An optional fuse monitor can be fitted to the right side of a switch's cover, and its end plate is mounted on every unit, with or without the monitor. The cover's flat flank has a pilot hole 11.7 mm deep for a 4.2 x 13 mm pan-head tapping screw with an 8 mm head. Centred 7.5 mm in front of that hole is a blind square hole, 4.2 mm wide and 5 mm deep. One screw has to hold the plate without letting it turn when knocked. Plate and screw head together may stand 8 mm off the flank. It lives in an indoor cabinet and swings with the cover; 50,000 a year.

The plate carries no load beyond knocks, so it is a flat moulding in flame-retardant, glass-filled PA6, made in a two-plate tool with an edge gate.

It is 2 mm thick. That leaves 11 mm of the 13 mm screw in the 11.7 mm hole, and with the screw's 3.5 mm head the whole stands 5.5 mm off the flank. The screw hole is 4.5 mm, a free fit for the 4.2 mm thread.

One screw alone would let the plate swing round. A square peg on its back, 3.9 mm wide at the root and 1.5 mm long, enters the square hole 7.5 mm away and stops that. The peg tapers by 3 degrees a side, so it finds the hole easily and leaves the mould cleanly.

The outline is a pointed shape about 56 x 33 mm.

CAD program (CadQuery, mm):

```python
"""Side plate, placed as on the shut switch: x runs up from the switch's foot, y forward from its mounting plate, z out from the cover's flank.
The screw hole is at PLATE_SCREW; PLATE_PEG_Z is the peg's y."""

import cadquery as cq

PLATE = [(105, 58.5, 4), (112.5, 72.5), (126, 72.5), (117.5, 79, 6), (110, 90.5, 1), (73.5, 76.5, 2), (70, 71.5, 1), (83, 63, 10), (93, 57.5, 8)]
PLATE_T = 2
PLATE_SCREW = (96, 65.5)
PLATE_PEG_Z = 73
PLATE_HOLE = 4.5


def outline(corners):
    """Sketches a polygon; a third number rounds its corner."""
    points = [c[:2] for c in corners]
    shape = cq.Sketch().polygon(points + points[:1])
    for corner in corners:
        if len(corner) == 3:
            nearest = cq.selectors.NearestToPointSelector((*corner[:2], 0))
            shape = shape.vertices(nearest).fillet(corner[2]).reset()
    return shape


plate = (
    cq.Workplane("XY")
    .placeSketch(outline(PLATE))
    .extrude(PLATE_T)
    .faces(">Z")
    .workplane(origin=(*PLATE_SCREW, PLATE_T))
    .hole(PLATE_HOLE)
)

# peg against turning
peg = (
    cq.Workplane("XY", origin=(PLATE_SCREW[0], PLATE_PEG_Z, 0))
    .rect(3.9, 3.9)
    .extrude(-1.5, taper=3)
)

result = plate.union(peg)
```
